A vacuum gripper's long aluminium bar, 76 × 51 mm in section, needs a place where the robot can pick it up. The robot's changer plate is 160 mm across with six M10 on a 125 mm circle, two of them level with its centre, and its centre must hang 120 mm below the bar's axis, facing sideways. An ejector sits on the opposite face, on two M6 threads 35 mm either side of that centre along the bar. Parts of up to 100 kg pull at the bar's axis, square to the changer's face; 120 pieces a year.

The bar is aluminium and the plate hangs from its underside, so I weld a plate of 6061 to it. It is laser-cut from 9.5 mm stock, 170 mm wide, just more than the changer. It reaches from 85 mm beyond the changer's centre up to the bar's lower face, 94.6 mm the other way. The upper edge stays straight for the weld, and the two free corners are rounded to 15 mm.

A 100 kg part pulls 66 mm from the nearest changer screws. That makes 65 N·m, or about 29 MPa across the two screw holes there, which leaves room for the robot's acceleration and for the softer metal beside the weld.

The six changer holes are 11 mm clearance, with the threads in the changer. The ejector's two M6 threads go right through the plate.

The model, in build123d:

```python
"""Dock plate."""

from functools import cache
from build123d import *

CLEARANCE = {3: 3.4, 4: 4.5, 5: 5.5, 6: 6.6, 8: 9, 10: 11, 12: 13.5, 16: 17.5, 20: 22, 24: 25}
INCH = 25.4
PLATE_10 = 9.53
ON_FLOOR = (Align.CENTER, Align.CENTER, Align.MIN)


def circle_of(diameter, count, z=0, start=0.5):
    """Places on a bolt circle; the first lies start pitches from x."""
    return [Rot(Z=360 * (k + start) / count) * Pos(diameter / 2, 0, z) for k in range(count)]


def grid_of(xs, ys, z=0):
    return [Pos(x, y, z) for x in xs for y in ys]


def both(size, about=0):
    return (about - size / 2, about + size / 2)


def on(frames, places):
    """Each of the places in each of the frames."""
    return [frame * place for frame in (frames if isinstance(frames, list) else [frames]) for place in (places if isinstance(places, list) else [places])]


def lifted(places, height):
    return on(places, Pos(Z=height))


def rod(places, diameter, z0, z1, mode=Mode.ADD):
    with Locations(*lifted(places, min(z0, z1))):
        Cylinder(diameter / 2, abs(z1 - z0), align=ON_FLOOR, mode=mode)


def outline(points, plane=Plane.XY):
    """A sketch through corners (x, y) or (x, y, radius)."""
    area = sum(a[0] * b[1] - a[1] * b[0] for a, b in zip(points, [*points[1:], points[0]]))
    with BuildSketch(plane) as sketch:
        Polygon(*(p[:2] for p in points[:: 1 if area > 0 else -1]), align=None)
        for x, y, radius in (p for p in points if len(p) == 3):
            fillet(sketch.vertices().sort_by_distance((x, y, 0))[0], radius)
    return sketch.sketch


def slab(points, z0, z1, plane=Plane.XY, mode=Mode.ADD, taper=0):
    """An outline in that plane, extruded from z0 to z1."""
    extrude(outline(points, plane.offset(z0)), z1 - z0, taper=taper, mode=mode)


def drilled(places, diameter, depth):
    """Plain holes of that depth."""
    rod(places, diameter, -depth, 0, Mode.SUBTRACT)


def cleared(places, thread, depth):
    drilled(places, CLEARANCE[thread], depth)


def tapped_through(places, thread, depth):
    drilled(places, thread, depth)


FLANGE_BOLTS = 125
CHANGER_SCREWS = circle_of(FLANGE_BOLTS, 6)
EJECTOR_SCREWS = grid_of(both(70), (0,), 8)
PARKED_BAR = (3 * INCH, 2 * INCH, 6.35)
DOCK_DROP, DOCK_EJECTOR = 120, Rot(X=180) * Rot(Z=90)


@cache
def make_dock_plate():
    """The changer's centre is the origin; x points up to the bar and y along it. The changer lies on the face z = PLATE_10, and the ejector on z = 0."""
    with BuildPart() as plate:
        slab([(-85, -85, 15), (DOCK_DROP - PARKED_BAR[1] / 2, -85), (DOCK_DROP - PARKED_BAR[1] / 2, 85), (-85, 85, 15)], 0, PLATE_10)
        cleared(lifted(CHANGER_SCREWS, PLATE_10), 10, PLATE_10)
        tapped_through(on(DOCK_EJECTOR, lifted(EJECTOR_SCREWS, -8)), 6, PLATE_10)
    return plate.part


result = make_dock_plate()
```
